This block guides the spring-driven pusher of a wafer gripper. Millimetres: x from the wrist axis, z from the base plate. All moving axes lie at z 6.7.

- Base plate: M3 threads at x 87, y ±7.5; 3 mm dowels, 2.2 mm proud, at x 82, y ±12.5.
- Push rod on y 0: 6 mm stem, 8.4 mm plunger, whose rear face moves back 8 mm from x 93.5. Behind it, an 8.5 spring and 8.8 shims need 23 at rest. Force: up to 13.9 N.
- Two bushes at y ±17.5, 5.85 mm across and 16 mm long, bonded in from the front.
- Two M3 stop screws at y ±12, with 5.5 mm lock nuts behind. They meet a plate on the rod, front face at x 68 at rest.
- Housing gate to close: 44.4 x 13.2, front at x 94.

ISO class 3 air; 300 a year.

The block must hold rod, spring, bushes and stops on one level. I mill it from 6061 and cut the foot and all lengthwise bores in one set-up, so that rod and guide pins lie level. It is anodised black.

The body is 16 mm long to suit the bushes, and 44 x 13 mm, which leaves 0.2 mm to the gate at each side and above. The bush bores are 6 mm, so the bushes have 0.15 mm of play for the bond.

The spring's well is 9 mm wide and 23.5 mm deep, so the plunger still closes its mouth at rest. That is deeper than the body, so a boss runs 9 mm further back and ends 1 mm short of the stop plate. It is only 12 mm wide, which leaves room for the lock nuts beside it. Its floor is 1.5 mm thick; the spring shears it with 13.9 / (π x 9 x 1.5) = 0.3 MPa.

The part in build123d (millimetres):

```python
"""Guide block. Its origin is on the foot, at the middle of the body's rear face, 78 mm ahead of the wrist axis."""

from build123d import *

CLEAR = {1.6: 1.8, 2: 2.2, 2.5: 2.9, 3: 3.4, 4: 4.5}
COUNTERBORE = {3: (6, 3.2)}  # diameter, depth
DOWEL_FIT = 0.02  # reamed under for a press fit, over for a slip fit
LEAD_IN, SMALL_LEAD_IN = 0.5, 0.3  # radius of the body's lengthwise edges, chamfer at the bores' mouths
FLANGE_T = 4
LEVEL_GAP = 0.5
BASE_Z = FLANGE_T + LEVEL_GAP
FRONT_X = 94
BASE_T = 8
DECK = BASE_Z + BASE_T


def both_sides(*spots):
    return [(x, side * y) for x, y in spots for side in (1, -1)]


DOWEL_D = 3
DOWEL_HOLE_DEPTH = 3
CYL_H = 13.4
AXIS_Z = DECK + CYL_H / 2
GUIDE_L = 16
GUIDE_W = 44
GUIDE_H = 13
GUIDE_X = FRONT_X - GUIDE_L
GUIDE_BOSS_L, GUIDE_BOSS_W, WELL_D, WELL_DEPTH, ROD_HOLE_D = 9, 12, 9, 23.5, 6.5  # the spring's well runs back into a boss
GUIDE_PIN_Y = 17.5
BUSH_D = 6
STOP_Y = 12
GUIDE_SCREWS, GUIDE_DOWELS = both_sides((GUIDE_X + 9, 7.5)), both_sides((GUIDE_X + 4, 12.5))
FORWARD = (Align.MIN, Align.CENTER, Align.MIN)


def bore_rims(builder, diameter):
    return builder.edges().filter_by(GeomType.CIRCLE).filter_by(lambda edge: abs(2 * edge.radius - diameter) < 1e-4)


with BuildPart() as block:
    Box(GUIDE_L, GUIDE_W, GUIDE_H, align=FORWARD)
    fillet(block.edges().filter_by(Axis.X), LEAD_IN)
    Box(GUIDE_BOSS_L, GUIDE_BOSS_W, GUIDE_H, align=(Align.MAX, Align.CENTER, Align.MIN))
    with Locations(Pos(GUIDE_L, 0, AXIS_Z - DECK) * Rot(Y=90)):
        CounterBoreHole(ROD_HOLE_D / 2, WELL_D / 2, WELL_DEPTH)
        with Locations(*both_sides((0, STOP_Y))):
            Hole(3 / 2)
        with Locations(*both_sides((0, GUIDE_PIN_Y))):
            Hole(BUSH_D / 2)
    chamfer(bore_rims(block, BUSH_D).group_by(Axis.X)[-1] + bore_rims(block, WELL_D).group_by(Axis.X)[-1], SMALL_LEAD_IN)
    with Locations(*[(x - GUIDE_X, y, GUIDE_H) for x, y in GUIDE_SCREWS]):
        CounterBoreHole(CLEAR[3] / 2, COUNTERBORE[3][0] / 2, COUNTERBORE[3][1])
    with Locations(*[(x - GUIDE_X, y) for x, y in GUIDE_DOWELS]):
        Hole((DOWEL_D + DOWEL_FIT) / 2, DOWEL_HOLE_DEPTH)

result = block.part
```
